The litter box of a floor scrubber is a bent trough that lies on a 3 mm shelf and is drawn out sideways by hand; this piece closes each of its ends, so 1,200 are needed a year. From the shelf's top face and the trough's back, the trough is 55 deep, 50 high at the back and 37 at the front, with a 17 x 17 chamfer at the lower front; the shelf stops 1 mm short of the end piece, and the fixed housing's edge hangs 85 above the shelf. The box must stay put while the machine shakes, come free without tools, and keep thrown litter from escaping sideways, all in dirty water.

The end piece can be wall, handle and latch in one flat blank: 1.5 mm stainless 304, laser cut and TIG welded to the trough.

- It stands 79 above the shelf, well over the trough's own walls, and closes most of the opening against thrown litter. The 6 mm left under the housing's edge is the room to lift the box.
- Its lower edge hangs 3 mm below the shelf's top face, just outside the shelf's end. That catch stops the box from sliding toward its other end, so the two ends together hold it both ways. Against a pull it is the far catch that holds: lift the far end 4 mm by its hole, push until its catch lies on the shelf, then draw the box out from the near side.
- The lower front edge follows the trough's chamfer, and the catch's other corner is bevelled.
- A 25 mm finger hole sits 59 above the shelf. Its lower rim is at 46.5, above the trough's front wall, so water doesn't run out through it.

The part in CadQuery (millimetres):

```python
"""Box end. A finger hole, and a catch that hangs over the end of the shelf.

The shelf's top face is at z = 25, and the trough's back at y = 231.
"""

import cadquery as cq

DECK_LOW = 22
DECK_T = 3
BOX_Y = (176, 231)
BOX_T = 1.5
BOX_LIP = 14
BOX_TOP = (62, 75, 104)
SHELF_Z = DECK_LOW + DECK_T

(front, back), lip = BOX_Y, BOX_LIP + DECK_T
catch = [(front + lip + 3, DECK_LOW), (back - 6, DECK_LOW), (back, SHELF_Z + 3)]

result = (
    cq.Workplane("YZ")
    .workplane(offset=-BOX_T / 2)
    .polyline([(front, SHELF_Z + lip), *catch, (back, BOX_TOP[2]), (front, BOX_TOP[2])])
    .close()
    .moveTo((front + back) / 2, BOX_TOP[2] - 20)
    .circle(25 / 2)
    .extrude(BOX_T)
    .edges("|X and >Z")
    .fillet(8)
    .edges("|X and <Z")
    .fillet(1)
)
```
